House the spring-loaded signal of a high-voltage fuse, keeping sand out and passing current from the spring to the end cap. The housing is brazed into a 15 mm seat in that cap; heights count from this seat. A button with an 11.7 mm skirt slides inside and needs free height up to 17 mm. There, a metal washer 12.9 mm across and 1.5 thick takes the spring's 6.4 N, and an insulating disc of the same diameter, 2.3 thick, lies on top. Both go in last and must stay in for good, with no extra piece. A live plate crosses 23.9 mm up. Sand surrounds it, and 600 are made a year.

The button, washer and disc go in from the inner end, so that end has to be open for assembly and closed afterwards. I turn the cup from soft brass with a rim left standing, then roll the rim over the disc. Brass C260 can take that without splitting, and it brazes and conducts.

The outside is 14.9 mm, leaving 0.1 for braze in the seat. The 12 mm bore guides the skirt with 0.3 mm of play. At 17 mm up it steps out to 13 mm, and the washer sits on that shoulder. The step is 3.8 mm deep, exactly washer plus disc. The rolled lip adds 0.8 mm and closes back to 12 mm across. The finished cup is 21.6 mm high, so 2.3 mm of sand separates it from the plate above.

The part in build123d (millimetres):

```python
"""Indicator cup."""

from build123d import *

BOND = 0.1  # play in soldered and glued seats
CUP_D, CUP_BORE, CUP_Z, CUP_ROOF, FLOOR_D, LIP_T = 15, 12, 3, 20, 13, 0.8
DISC_T = 1.5
GLAND_T = 0.8
CUP_FLOOR = 2 * DISC_T + GLAND_T
CUP_L = CUP_ROOF + CUP_FLOOR - CUP_Z
ON = (Align.CENTER, Align.CENTER, Align.MIN)


def cup_blank(rim):
    with BuildPart() as cup:
        Cylinder((CUP_D - BOND) / 2, CUP_L + rim, align=ON)
        with Locations((0, 0, CUP_L + rim)):
            CounterBoreHole(CUP_BORE / 2, FLOOR_D / 2, CUP_FLOOR + rim)
    return cup.part


with BuildPart() as cup:
    add(cup_blank(0))
    with Locations((0, 0, CUP_L)):
        Cylinder((CUP_D - BOND) / 2, LIP_T, align=ON)
    Hole(CUP_BORE / 2)

result = cup.part
```
